Two round lamps on a robot's upper arm show that it is live. This part is the lamp's body. Datum: z = 0 on the arm cover, origin at the lamp's centre, x along the light bar.

- Cover: an 84 mm opening with a 3.2 mm thick edge, and a 7 mm hole at y = 49 that sets the angle. Its flat is 129 mm across.
- Four screw heads, 3 mm high, stand on the cover on a 100 mm circle and must be hidden.
- Light bar: 91 × 14 mm, round-ended, centred at x = 11.5. It is 11.5 mm high, with a 72 × 17 mm flange 6 mm high at its foot, and stands 1.5 mm proud.
- Light board: 80 × 32 × 1.6 mm behind the bar, with 2.2 mm tapping screws at (−8, 12.5) and (31, −12.5).
- It comes off without tools, for service.
- 400 a year.

Hooks, screw posts and a peg inside one cup would need a costly mould, so at 400 a year I print it in PA12 powder, which also bends well enough for snap hooks.

The cup is 120 mm across and 16 mm high, with a 2.5 mm wall, and covers the screw heads. Its 4 mm face has a slot 0.6 mm larger than the bar. The bar's flange is trapped between that face and the board, so the bar needs no screws. Two 6 mm posts carry the board at z = 6, clear of the heads below.

Four hooks, 14 mm wide and 2 mm thick, reach through the opening. Each bends 0.9 mm over a length of 16 mm: 1.5 × 2 × 0.9 / 16² gives about 1% strain. Their backs slope at 45°, so they let go when the disc is pulled. They also hold it without play. If the slopes only just touched the opening's edge, unbent, hooks printed 0.3 mm too far in would leave the disc 0.3 mm loose. So the slopes sit 0.3 mm higher and start at z = −2.6: the hooks stay bent by 0.3 mm and pull the disc down, and with that error they still touch. A 6.4 mm peg sets the angle.

CAD program (build123d, mm):

```python
"""Light disc."""

from math import degrees
from types import SimpleNamespace as Sizes
from build123d import *

COVER = Sizes(post=18, sheet=4, wall=3.2, tape=3, draft=3, round=6, opening=84, screw_hole=4)
COVER.depth = COVER.post + COVER.wall
DISC = Sizes(size=120, height=16, wall=2.5, face=4, round=2, angle=-68, play=0.6, hook=(14, 2, 0.9), grip=0.3, peg=(7, 49))
BAR = Sizes(length=91, width=14, middle=11.5, proud=1.5, flange=(72, 17), pocket=(70, 8, 5.5))
STRIP = Sizes(length=80, width=32, top=6, holes=((-8, 12.5), (31, -12.5)), plug=(-4, -12.5), strings=3, leds=6, pitch=3.6)
UP, DOWN = (Align.CENTER, Align.CENTER, Align.MIN), (Align.CENTER, Align.CENTER, Align.MAX)


def outline(corners):
    """Points (radius, z) of a turned section whose corners are (diameter, z) or (diameter, z, chamfer)."""
    spots, points = [Vector(c[0] / 2, c[1]) for c in corners], []
    for k, corner in enumerate(corners):
        ways = [(spots[n % len(spots)] - spots[k]).normalized() * corner[2] for n in (k - 1, k + 1)] if len(corner) > 2 else [Vector()]
        points += [((spots[k] + way).X, (spots[k] + way).Y) for way in ways]
    return points


def section(corners):
    with BuildSketch(Plane.XZ) as half:
        Polygon(*outline(corners), align=None)
    return half.sketch


def level(z):
    return Plane.XY.offset(z)


def drill(on, spots, size, depth):
    """Holes from a plane; a negative depth goes along its normal."""
    with Locations(on), Locations(*spots):
        Cylinder(size / 2, abs(depth), align=DOWN if depth > 0 else UP, mode=Mode.SUBTRACT)


def bar_outline(play=0):
    with BuildSketch() as stadium, Locations((BAR.middle, 0)):
        SlotOverall(BAR.length + play, BAR.width + play)
    return stadium.sketch


# The slopes sit higher by the grip, so that the fitted hooks stay bent by as much and pull the disc down
(wide, thick, barb), under, catch, stem = DISC.hook, DISC.height - DISC.face, DISC.grip - COVER.wall, COVER.opening - DISC.play
crest, tip = COVER.opening + 2 * barb, catch - barb - 4
hook = [(stem, under), (stem, catch + DISC.play / 2), (crest, catch - barb), (crest, catch - barb - 0.6), (stem - 1, tip), (stem - 2 * thick, tip), (stem - 2 * thick, under)]
arc = degrees(2 * wide / stem)
with BuildPart() as disc:
    Cylinder(DISC.size / 2, DISC.height, align=UP)
    fillet(disc.edges().sort_by(Axis.Z)[-1], DISC.round)
    Cylinder(DISC.size / 2 - DISC.wall, under, align=UP, mode=Mode.SUBTRACT)
    extrude(level(under) * bar_outline(DISC.play), DISC.face, mode=Mode.SUBTRACT)
    for angle in range(45, 360, 90):  # snap hooks: on with about 37 N, off over their 45 degree ramps with about 80 N
        revolve(Rot(0, 0, angle - arc / 2) * section(hook), Axis.Z, arc)
    with Locations((0, DISC.peg[1], under)):  # the peg clocks the disc
        Cylinder((DISC.peg[0] - DISC.play) / 2, under + 5, align=DOWN)
    with Locations(level(STRIP.top)), Locations(*STRIP.holes):
        Cylinder(3, under - STRIP.top, align=UP)
    drill(level(STRIP.top), STRIP.holes, 1.7, STRIP.top - under)

result = disc.part
```
